This panel closes the tail of a robot's electronics bay outdoors and carries its sockets; positions are (sideways, up) from the middle of the floor's top. It takes M16 sockets at (-32, 50) and (48, 38), M10 fittings at (-2, 62), (20, 62), (42, 62) and (40, 16), and an M4 earth stud at (-52, 18), lets a 26 × 8 mm arm through at (0, 32), and stands against a block with M4 threads at (±7, 6). The plastic cover round it narrows from 80 mm half width at the floor to 60 mm at 79 mm up, and must be screwed to the panel through 3.4 mm holes in both leaning sides, 20 and 38 mm up and 8 mm ahead of the panel's outer face. Foam 2 mm thick, stuck on that face 7 mm wide along the edge and at least 5 mm wide round the arm, keeps rain out of the gaps; 50 a year.

The panel needs a flat face for the sockets and something for the cover's side screws to bite into. Folded sheet gives both in one piece. 5052-H32 bends without cracking, resists weather and takes the earth stud; 2 mm is stiff enough for plugs being pushed and pulled.

A flange 36 mm long and 17 mm deep is folded forward along each leaning side, with an inside radius of 2 mm and a relief at each end. It holds two M3 clinch nuts. At 8 mm from the outer face they sit just clear of the bend. Their 4.2 mm holes are drilled after folding, so that the bend's error does not shift them against the cover.

The outline stays 0.4 mm inside the cover, except at the flanges, which lie against it. Socket holes are 0.2 mm over their threads, and the arm's opening leaves 0.8 mm all round, so a pull on the arm does not reach the sheet. Laser cutting makes all of these in one flat.

CAD program (FreeCAD, mm):

```python
"""Tail panel. x points to the robot's right, y ahead and z up; z = 0 lies 20 mm below the floor's top, and the panel's outer face is at y = -249."""

import math
import FreeCAD as App
import Part
from FreeCAD import Vector

FLOOR_Z = 17
FLOOR_T = 3
FLOOR_TOP = FLOOR_Z + FLOOR_T
SKIN = 2
OPENING_X = 82
TAIL_X = 62
TAIL_Z = 101
TAIL_SCREW_Y = -241
TAIL_SCREW_ZS = (40, 58)
LAMP_XS = (-43, -2, 20, 42)
PANEL_Y, PANEL_T, PANEL_BEND, PANEL_FLANGE = -249, 2, 2, 17
TETHER_AT, PAYLOAD_AT, PORT_Z, PORT_XS = (-32, 70), (48, 58), 82, LAMP_XS[1:]
EARTH_AT = (-52, 38)
STUD_HOLE = 4
BREATHER_AT = (40, 36)  # a breather that also drains the bay: this wall is its lowest when the robot climbs
ANCHOR_TOP = 48
ANCHOR_SCREW_X = 7
PANEL_SCREW_Z = 26
ARM_T = 8
ARM_NECK = 13
CLEARANCE = {2: 2.4, 2.5: 2.9, 3: 3.4, 4: 4.5, 5: 5.5, 6: 6.6}
CLINCH_HOLE = {3: 4.2, 4: 5.4, 5: 6.4}
RIGHT = Vector(1, 0, 0)
AHEAD = Vector(0, 1, 0)
ASTERN = Vector(0, -1, 0)
UP = Vector(0, 0, 1)
SIDES = (1, -1)


def mirrored(half):
    """A symmetric outline from its right half."""
    return half + [(-u, *rest) for u, *rest in reversed(half)]


def outline(corners, origin, x_dir, y_dir):
    """A face through corners (u, v) or (u, v, radius), u along x_dir and v along y_dir."""
    points = [origin + x_dir * corner[0] + y_dir * corner[1] for corner in corners]
    edges, ends = [], []
    for i, (u, v, *radius) in enumerate(corners):
        p = points[i]
        if not radius:
            ends.append((p, p))
            continue
        r = radius[0]
        before = (points[i - 1] - p).normalize()
        after = (points[(i + 1) % len(points)] - p).normalize()
        half = before.getAngle(after) / 2
        start = p + before * (r / math.tan(half))
        end = p + after * (r / math.tan(half))
        middle = p + (before + after).normalize() * (r / math.sin(half) - r)
        edges.append(Part.Arc(start, middle, end).toShape())
        ends.append((start, end))
    for (_, a), (b, _) in zip(ends, ends[1:] + ends[:1]):
        edges.append(Part.LineSegment(a, b).toShape())
    return Part.Face(Part.Wire(Part.sortEdges(edges)[0]))


def slanted_side(side, y, z, top_x, top_z, inset=0):
    """A point on the cover's leaning side and the way outward; inset counts from the cover's outer face."""
    lean = math.atan2(OPENING_X - top_x, top_z - FLOOR_TOP)
    x = OPENING_X - (z - FLOOR_TOP) * math.tan(lean)
    way = Vector(side * math.cos(lean), 0, math.sin(lean))
    return Vector(side * x, y, z) - way * inset, way


def arch(top_x, top_z, inset, radius, bottom=FLOOR_TOP):
    """The section (x, z) of the cover, inset from its outer face."""
    slope = (OPENING_X - top_x) / (top_z - FLOOR_TOP)
    half = lambda z: OPENING_X - (z - FLOOR_TOP) * slope - inset * math.hypot(1, slope)
    return mirrored([(half(bottom), bottom), (half(top_z - inset), top_z - inset, radius)])


TAIL_SCREWS = [slanted_side(s, TAIL_SCREW_Y, z, TAIL_X, TAIL_Z) for s in SIDES for z in TAIL_SCREW_ZS]


def panel_edge():
    """Where the tail panel's right flange lies: its origin, the way outward and the way up the leaning side."""
    at, outward = slanted_side(1, PANEL_Y, FLOOR_TOP, TAIL_X, TAIL_Z, SKIN)
    return at, outward, ASTERN.cross(outward)


PANEL_FLANGE_SPAN = (12, 48)
PANEL_HOLES = [(*TETHER_AT, 16.2), (*PAYLOAD_AT, 16.2), *[(x, PORT_Z, 10.2) for x in PORT_XS], (*BREATHER_AT, 10.2), (*EARTH_AT, STUD_HOLE), *[(s * ANCHOR_SCREW_X, PANEL_SCREW_Z, CLEARANCE[4]) for s in SIDES]]

origin, outward, upward = panel_edge()
bend, (low, high) = PANEL_BEND + PANEL_T, PANEL_FLANGE_SPAN


def tail_panel_flat():
    """The flat of the tail panel, as far as its two bends."""
    base = Vector(0, PANEL_Y, 0)
    through = AHEAD * PANEL_T
    flat = outline(arch(TAIL_X, TAIL_Z, SKIN + 0.4, 3, FLOOR_TOP + 0.3), base, RIGHT, UP).extrude(through)
    relief = [(1, low - 2), (-bend - 1.5, low - 2), (-bend - 1.5, low), (-bend, low), (-bend, high), (-bend - 1.5, high), (-bend - 1.5, high + 2), (1, high + 2)]
    notch = outline(relief, origin, outward, upward).extrude(through)
    cuts = [notch, notch.mirror(Vector(0, 0, 0), RIGHT)]
    for x, z, d in PANEL_HOLES:
        cuts.append(Part.makeCylinder(d / 2, PANEL_T, Vector(x, PANEL_Y, z), AHEAD))
    u, v = (2 * ARM_NECK + 1.6) / 2, (ARM_T + 1.6) / 2
    middle = base + UP * (ANCHOR_TOP + ARM_T / 2)
    cuts.append(outline(mirrored([(u, -v, 0.8), (u, v, 0.8)]), middle, RIGHT, UP).extrude(through))
    return flat.cut(cuts)


section = [(-bend - 1, 0), (0, 0, bend), (0, PANEL_FLANGE), (-PANEL_T, PANEL_FLANGE), (-PANEL_T, PANEL_T, PANEL_BEND), (-bend - 1, PANEL_T)]
flange = outline(section, origin + upward * low, outward, AHEAD).extrude(upward * (high - low))

panel = tail_panel_flat().multiFuse([flange, flange.mirror(Vector(0, 0, 0), RIGHT)]).removeSplitter()
panel = panel.cut([Part.makeCylinder(CLINCH_HOLE[3] / 2, 12, at - way * 6, way) for at, way in TAIL_SCREWS])

result = panel
Part.show(result)
```
